The rear end of a small air cylinder needs a removable closure that is tight at 6 bar, 1,500 of them a year. From the body's rear face, the closure sits in a 17.04 mm bore between a circlip whose front is at 2.5 mm and a 45° cone that narrows the bore from 4.95 mm on; a 15 x 1 mm O-ring seals it. At its rear stop the piston's rim is at 5.8 mm, but its 8 mm hub comes back to 4.2 mm and a bolt head in the hub to 4.0 mm, while air enters through a 1 mm hole in the side at 5.3 mm.

Pressure pushes the closure against the circlip with π/4 × 17² × 0.6 = 136 N, so a plain disc will do. It is turned from 6061-T6 and hard anodised.

The disc is 16.94 mm across and 2.6 mm thick. Its 0.3 mm chamfer stops on the bore's cone and leaves 0.2 mm of end play, so the circlip can always snap home. The front ends at 5.1 mm, which keeps most of the air hole open.

A pocket 9 mm across and 1.5 mm deep takes the piston's hub and bolt head, with 0.4 mm left behind the bolt. The floor is then 1.1 mm. Even a disc that thin all over would see only 1.24 × 0.6 × (8.47 / 1.1)² = 44 MPa.

The O-ring groove sits at mid-thickness with a 15.4 mm floor, which squeezes the 1 mm cord by 18 %. The groove's walls are 0.65 mm thick.

CAD program (build123d, mm):

```python
"""Cap. z = 0 is its rear face, 2.5 mm in from the body's rear face; z points toward the piston."""

from build123d import *

LEAD_IN = 0.3
COAT_ROOM = 0.04  # H9 holes are cut this much larger; anodising closes them by 0.025
BORE_PLAY = 0.1  # before anodising, which takes 0.025 on each aluminium piece
RECESS_D = 17 + COAT_ROOM  # 17 H9 centring recess, and the cap's seat
CAP_D = RECESS_D - BORE_PLAY
CAP_T = 2.6  # leaves 0.2 of end play, so that the circlip seats
CAP_GROOVE_D = 15.4
CAP_GROOVE_W = 1.3
CAP_POCKET_D = 9
CAP_POCKET_DEPTH = 1.5
BELOW = (Align.CENTER, Align.CENTER, Align.MAX)
ABOVE = (Align.CENTER, Align.CENTER, Align.MIN)

with BuildPart() as cap:
    Cylinder(CAP_D / 2, CAP_T, align=ABOVE)
    chamfer(cap.edges().group_by(Axis.Z)[-1], LEAD_IN)
    with BuildSketch(Plane.XY.offset((CAP_T - CAP_GROOVE_W) / 2)):
        Circle(RECESS_D / 2)
        Circle(CAP_GROOVE_D / 2, mode=Mode.SUBTRACT)
    extrude(amount=CAP_GROOVE_W, mode=Mode.SUBTRACT)
    # clears the piston's hub and bolt
    with Locations((0, 0, CAP_T)):
        Cylinder(CAP_POCKET_D / 2, CAP_POCKET_DEPTH, align=BELOW, mode=Mode.SUBTRACT)

result = cap.part
```
